- 108,000 a year: 36 for each 460 V motor.
- Closes a stator slot toward the rotor. It keeps the wires in, and insulates them from the tooth tips.
- Slot: 100 mm long, 4.4 mm wide where it begins, 48.5 mm from the motor's axis, and 0.16 mm wider for each millimetre outward. The tooth tips leave a mouth of 2.5 mm.
- Slot liner: 0.25 mm thick on both flanks, with its open edges at the tooth tips. It stands 3 mm out of the core at each end.
- Wires: 49 fill the rest of the slot and press toward the mouth.
- The rotor turns just inside the teeth, so nothing may come through the mouth.
- It goes in lengthwise together with the coil; varnish then fixes it.

A flat strip would close the mouth, but a wire could still creep past its edge to the open edge of the liner and touch a tooth. So the wedge is a channel. Its back lies under the tooth tips, and its two legs reach 5 mm down inside the liner. Inside the slot, any path from copper to iron must first go round that lap.

The back is 3.9 mm wide, the room between the liner's flanks, and so bridges the 2.5 mm mouth. The legs spread with the slot, and the outer corners are rounded to 0.7 mm.

It is polyester film of 0.35 mm. That is thicker than the liner, because it spans the open mouth with the wires pressing on it.

At 106 mm it is as long as the liner, so the wires stay covered where they leave the core. The blank is about 13 mm wide, cut on a steel-rule die and folded hot.

The part in build123d (millimetres):

```python
"""Slot wedge. A channel of film that caps the coil under the tooth tips; its legs lie inside the liner's."""

from build123d import *

CORE_LENGTH = 100
SLOT_TOP_R = 48.5
SLOT_TOP_WIDE = 4.4
SLOT_END_R = 62
SLOT_END_WIDE = 6.6
SLOT_FLARE = (SLOT_END_WIDE - SLOT_TOP_WIDE) / 2 / (SLOT_END_R - SLOT_TOP_R)
LINER, LINER_OUT, WEDGE, WEDGE_LAP = 0.25, 3, 0.35, 5


def stator_slot(inset=0, top=SLOT_TOP_R, corner=0):
    """One slot on +X, from the radius top to its round end, inset from the iron."""
    near, far = SLOT_TOP_WIDE / 2 + SLOT_FLARE * (top - SLOT_TOP_R) - inset, SLOT_END_WIDE / 2 - inset
    with BuildSketch() as slot:
        with BuildLine():
            Polyline((SLOT_END_R, far), (top, near), (top, -near), (SLOT_END_R, -far))
            ThreePointArc((SLOT_END_R, -far), (SLOT_END_R + far, 0), (SLOT_END_R, far))
        make_face()
        if corner:
            fillet(slot.vertices().group_by(Axis.X)[0], corner)
    return slot.sketch


def wire_room():
    """What liner and wedge leave of a slot."""
    with BuildSketch() as room:
        add(stator_slot(LINER, SLOT_TOP_R + WEDGE_LAP))
        add(stator_slot(LINER + WEDGE, SLOT_TOP_R + WEDGE, WEDGE))
    return room.sketch


with BuildPart() as wedge:
    with BuildSketch():
        add(stator_slot(LINER, corner=2 * WEDGE))
        add(wire_room(), mode=Mode.SUBTRACT)
    extrude(amount=CORE_LENGTH + 2 * LINER_OUT)

result = wedge.part
```
